Four landing struts lean out from under a drone's body, and this part holds the top of each.
- Body: a flat plate, 2 mm thick, above. It has 3.4 mm holes for M3 screws at ±13.25 mm across the lean and ±12.5 mm along it, measured from where the strut's axis meets the plate's underside.
- Strut: a tube of 15 mm outside and 13 mm inside, leaning 21° from the plate's normal. Its end lies 5.5 mm down the axis from the plate, and an M2.5 screw crosses it at 11.5 mm. The tube is glued in.
- A 3 g landing pushes each foot up with 40 N. The foot is 358 mm down the strut, so 5.1 N·m reach this part.
- Light, and for dry outdoor use.
- Yearly need: 1,200.

A leaning bore under a flat flange would take several set-ups to mill. Moulded in PA6-GF30 along the strut's axis, it comes out in one shot, with the tool parted on the flange's face.

The flange is 35 × 35 mm and 4 mm thick, and spreads the 5.1 N·m over four screws. These hold in brass M3 inserts, 4 mm long, because threads in the nylon itself would be short and wear.

The boss is 22 mm square with well-rounded corners, and reaches 22 mm down the strut's axis from the plate. It blends into the flange with a 1 mm radius. Its bore is 15.1 mm at the seat, which leaves 0.1 mm for epoxy, and opens by 0.5° of draft towards a flared mouth. A ledge stops the tube 5.5 mm below the plate.

The insert holes and the 2.5 mm cross hole are drilled afterwards in a jig, so the mould needs no slides for them.

The model, in CadQuery:

```python
"""Strut socket. Z is the strut's axis; the flange leans by the splay."""

import math
import cadquery as cq

CORNERS = [(-1, -1), (1, -1), (1, 1), (-1, 1)]
LEAD_IN = 0.3
TUBE_WALL = 1
BOND = 0.1                          # room for the epoxy that holds the strut, on the diameter
DRAFT = 1.5
BORE_DRAFT = 0.5
STRUT_D = 15
SPLAY = 21
FLANGE, FLANGE_T, FLANGE_SCREW_AT = (35, 35, 3), 4, (13.25, 12.5)
INSERT_HOLE = 4
BOSS_W, BOSS_R, BOSS_L, BOSS_BLEND = 22, 8.5, 22, 1
BOSS_BORE, BOSS_LEAD = STRUT_D + BOND, 0.6
STRUT_SEAT, STRUT_PIN = 5.5, 11.5   # down the strut's axis from the plate: its end, its cross screw


def four(at):
    return [(sx * at[0], sy * at[1]) for sx, sy in CORNERS]


def rounded(width, depth, corner):
    """A sketch of a rectangle with round corners."""
    return cq.Sketch().rect(width, depth).vertices().fillet(corner)


def turned(points):
    """Half a section (radius, z), revolved about Z."""
    return cq.Workplane("XZ").polyline(points).close().revolve(360, (0, 0), (0, 1))


FLANGE_PLANE = cq.Plane(                            # the underside of the body's plate, seen from the strut
    origin=(0, 0, 0),
    xDir=(1, 0, 0),
    normal=(0, -math.sin(math.radians(SPLAY)), math.cos(math.radians(SPLAY))),
)


def socket_throat():
    """The opening from the flange's face down to the strut's seat."""
    bore = STRUT_D / 2 - TUBE_WALL
    return turned([(0, -STRUT_SEAT), (bore - 0.3, -STRUT_SEAT), (bore, STRUT_SEAT), (0, STRUT_SEAT)])


machined = True

width, depth, corner = FLANGE
lean, taper = math.tan(math.radians(SPLAY)), math.tan(math.radians(DRAFT))
mouth = BOSS_BORE / 2 + (BOSS_L - BOSS_LEAD - STRUT_SEAT) * math.tan(math.radians(BORE_DRAFT))

boss = (
    cq.Workplane("XY", origin=(0, 0, -BOSS_L))
    .placeSketch(rounded(BOSS_W, BOSS_W, BOSS_R))
    .extrude(BOSS_L + BOSS_W * lean, taper=-DRAFT)
    .cut(cq.Workplane(FLANGE_PLANE).rect(4 * BOSS_W, 4 * BOSS_W).extrude(2 * BOSS_W))
)
flange = (
    cq.Workplane(FLANGE_PLANE)
    .placeSketch(
        rounded(width, depth, corner).moved(cq.Location(cq.Vector(0, FLANGE_T * lean / 2, 0))),
        rounded(width - 3 * FLANGE_T * taper, depth - 3 * FLANGE_T * taper, corner).moved(
            cq.Location(cq.Vector(0, -FLANGE_T * lean / 2, -FLANGE_T))
        ),
    )
    .loft()
)
socket = boss.union(flange)

under = socket.faces(cq.selectors.DirectionSelector(FLANGE_PLANE.zDir * -1)).val()
socket = socket.newObject(under.innerWires()[0].Edges()).fillet(BOSS_BLEND)

socket = socket.cut(
    turned([
        (0, -BOSS_L),
        (mouth + BOSS_LEAD, -BOSS_L),
        (mouth, BOSS_LEAD - BOSS_L),
        (BOSS_BORE / 2, -STRUT_SEAT),
        (0, -STRUT_SEAT),
    ])
).cut(socket_throat())

if machined:
    socket = (
        socket.copyWorkplane(cq.Workplane(FLANGE_PLANE))
        .pushPoints(four(FLANGE_SCREW_AT))
        .cskHole(INSERT_HOLE, INSERT_HOLE + 2 * LEAD_IN, 90, depth=FLANGE_T + 0.1)
    )
    socket = socket.cut(
        cq.Workplane("YZ", origin=(0, 0, -STRUT_PIN)).circle(2.5 / 2).extrude(BOSS_W, both=True)
    )

result = socket
```
